On the table of a marking machine, plates are pushed into a corner so that each lands in the same place; this part is the stop for their left edge, 1,200 a year. Datum: the corner, with x to the right and y to the rear. The stop face lies on x = 0 and runs forward from the corner. Two M3 threads in the table are at x -9, y -12 and -50. A screw head on the table begins 23.5 mm left of the stop face. The marking point can stray 2 mm over the part, and at its lowest setting it passes 3 mm above the table. Plates are 0.5 to 15 mm thick, and their sheared edges rub along the stop all day.

Clearance sets the thickness. The point may pass 3 mm above the table, so the strip is 2 mm thick and leaves 1 mm. The strip is still four times as thick as the thinnest plate. Nothing may stand proud either, so the two holes are countersunk at 90 degrees to 5.8 mm and the screw heads end just below the surface.

The strip is 62 mm long with its holes 38 mm apart, so it runs 12 mm past each screw and starts right at the corner. A width of 18 mm puts the screws on its centre line and stays clear of the neighbouring screw head. The conical heads also centre it, which keeps the stop face in line.

Stainless steel needs no coating that plate edges would scrape off. It is cut flat by laser, countersunk and tumbled.

The model, in CadQuery:

```python
"""Short strip, drawn along x with the origin in the middle of its underside. On the table x points to the rear, the stop face is y = -9 and the corner is at x = 31."""

import cadquery as cq

CLEAR = {3: 3.4, 4: 4.5, 5: 5.5, 6: 6.6}
STRIP_W, STRIP_T, STRIP_SINK = 18, 2, 5.8
SHORT_STRIP = 62
SHORT_PITCH = 38
length = SHORT_STRIP
pitch = SHORT_PITCH

strip = (
    cq.Workplane("XY")
    .rect(length, STRIP_W)
    .extrude(STRIP_T)
    .edges("|Z")
    .fillet(1)
    .faces(">Z")
    .workplane(origin=(0, 0, STRIP_T))
    .pushPoints([(-pitch / 2, 0), (pitch / 2, 0)])
    .cskHole(CLEAR[3], STRIP_SINK, 90)
)

result = strip
```
